A patient who hangs in a tilt table's harness is carried partly by a buckle on each side of his chest. This tab joins the buckle to the padded vest. Distances are from the buckle's bar, downward.

- The buckle's bar is 6 x 7, for webbing 50 wide.
- A chest belt, 4.2 thick with its tail, crosses under the tab from 25 to 65 and must stay free to slide. The next belt begins at 91.
- The tab also holds a D-ring for an arm sling: straight bar, wire 3.
- Load: 750 N away from the vest, along the tab.
- The stitching must not start to tear at the buckle.
- The harness is washed often.
- Two per harness, 150 harnesses a year.

One strip of 50 x 2 webbing goes round the buckle's bar and back on itself, so two layers carry the load all the way. At the rivet holes they see 750 / (2 × 42 × 2), about 4.5 MPa.

The tab is 90 long, all that the next belt leaves. It bridges the chest belt, steps down 4.2 beyond it and lies on the vest for the last 15. It is box-stitched to the vest there, through both layers and never through the belt.

Stitches tear from the end where the pull comes in, and here that is at 75. Two rivets, 22 apart and 18 from the bar, clamp the two layers together and keep the loop closed round the bar, but they don't reach the vest and can't spare its stitches. So the upper edge of the box is bar-tacked across the tab. With a stitch to the millimetre over 44, each takes 750 / 44, about 17 N, and heavy polyester thread holds several times that. The rivets' 4 mm holes go through both layers, in the gap above the belt. Each rivet is rolled over a 12 x 1 washer under the tab. With the holes at 22 from the bar, the washers would reach 28 and lie 3 over the belt that should slide there; at 18 they end at 24, 1 short of it. The rivets' heads, 10 across, then begin at 13, so the upper layer comes down steeply behind the bar and lies flat from 12.3.

The D-ring's bar lies between the layers at 36, and the upper one humps over it. The ring is caught without a loop of its own.

The strip is hot-cut, so it won't fray in the wash, and is laid over a form for sewing.

The model, in CadQuery:

```python
"""Shoulder tab."""

import math
import cadquery as cq

WEB_T = 2
WEB_WIDTH = 50
EYE_BAR = (6, 7)
SHOULDER_TAB_L = 90  # the last 15 are box-stitched to the vest, with a bar tack across the upper edge
LAP_GAP = 0.2
RIVET_X = 18  # the 12 mm washers under the tab end at 24, short of the chest belt
EYE_FOOT = 10  # the upper layer comes down here, to lie flat under the rivets' heads from 13
RIVET_PITCH = 22
RIVET_GRIP = 2 * WEB_T + LAP_GAP
D_RING_WIRE = 3
D_RING_X = 36


def turned(point, angle):
    c, s = math.cos(math.radians(angle)), math.sin(math.radians(angle))
    return point[0] * c - point[1] * s, point[0] * s + point[1] * c


def plus(a, b):
    return a[0] + b[0], a[1] + b[1]


def heading(a, b):
    return math.degrees(math.atan2(b[1] - a[1], b[0] - a[0]))


def corner_turn(a, b, c):
    """How far a path turns to the left at b."""
    return (heading(b, c) - heading(a, b) + 180) % 360 - 180


def both_halves(half):
    """A symmetric path from its right half."""
    return [(-p[0], *p[1:]) for p in reversed(half)] + list(half)


def outline(corners):
    """A polygon through (x, y) or (x, y, corner radius), anticlockwise."""
    points = [c[:2] for c in corners]
    sketch = cq.Sketch().polygon(points + points[:1])
    for x, y, radius in [c for c in corners if len(c) == 3]:
        sketch = sketch.reset().vertices(cq.selectors.NearestToPointSelector((x, y, 0))).fillet(radius)
    return sketch.reset()


def band(path, thickness):
    """The section in XZ of a bent sheet or strap. The path is its right-hand face: ends (x, z), bends (x, z, inner radius)."""
    right, left = [path[0]], [plus(path[0], turned((0, thickness), heading(*path[:2])))]
    for a, b, c in zip(path, path[1:], path[2:]):
        turn = corner_turn(a, b, c)
        inner = plus(b, turned((0, thickness / math.cos(math.radians(turn / 2))), heading(a, b) + turn / 2))
        right.append((*b[:2], b[2] + thickness * (turn > 0)))
        left.append((*inner, b[2] + thickness * (turn < 0)))
    tip = [path[-1], plus(path[-1], turned((0, thickness), heading(*path[-2:])))]
    return outline(right + tip + left[::-1])


def sewn_eye(x, z):
    """The end of a strap that runs toward -x: round a buckle's bar and back onto itself."""
    top = z + EYE_BAR[1]
    return [(x, z, WEB_T), (x, top, WEB_T), (x + 8, top, WEB_T), (x + 26, z + 0.5)]


def doubled_end(x, z, *back):
    """The same turn round a bar, with a tail that runs back along the strap's own bends to the last point."""
    bends = [(a + LAP_GAP, b + LAP_GAP, r + WEB_T) for a, b, r in back[:-1]]
    return [*sewn_eye(x, z)[:3], (x + 15, z + LAP_GAP, WEB_T), *bends, plus(back[-1], (LAP_GAP, LAP_GAP))]


def shoulder_tab_path():
    """It bridges the middle chest belt and comes down on the vest; its upper layer passes over the D-ring's bar."""
    low, lap = WEB_T - RIVET_GRIP, WEB_T + LAP_GAP
    end, foot, knee = (SHOULDER_TAB_L, low), (SHOULDER_TAB_L - 15, low), (SHOULDER_TAB_L - 22, WEB_T, WEB_T)
    eye = doubled_end(0, WEB_T, knee, (*foot, 0), end)
    eye[2:4] = (EYE_BAR[0], WEB_T + EYE_BAR[1], WEB_T), (EYE_FOOT, lap, WEB_T)  # steeper behind the bar, to make room for the rivets
    hump = [(D_RING_X + x, z, WEB_T) for x, z in both_halves([(2.5, WEB_T + D_RING_WIRE), (7, lap)])]
    return [end, (*foot, 2 * WEB_T), knee, *eye[:4], *hump, *eye[4:]]


def riveted_tab(path):
    return (
        cq.Workplane("XZ")
        .placeSketch(band(path, WEB_T))
        .extrude(WEB_WIDTH / 2, both=True)
        .copyWorkplane(cq.Workplane("XY", origin=(RIVET_X, 0, WEB_T + EYE_BAR[1])))
        .rarray(1, RIVET_PITCH, 1, 2)
        .hole(4)
    )


def make_shoulder_tab():
    return riveted_tab(shoulder_tab_path())


result = make_shoulder_tab()
```
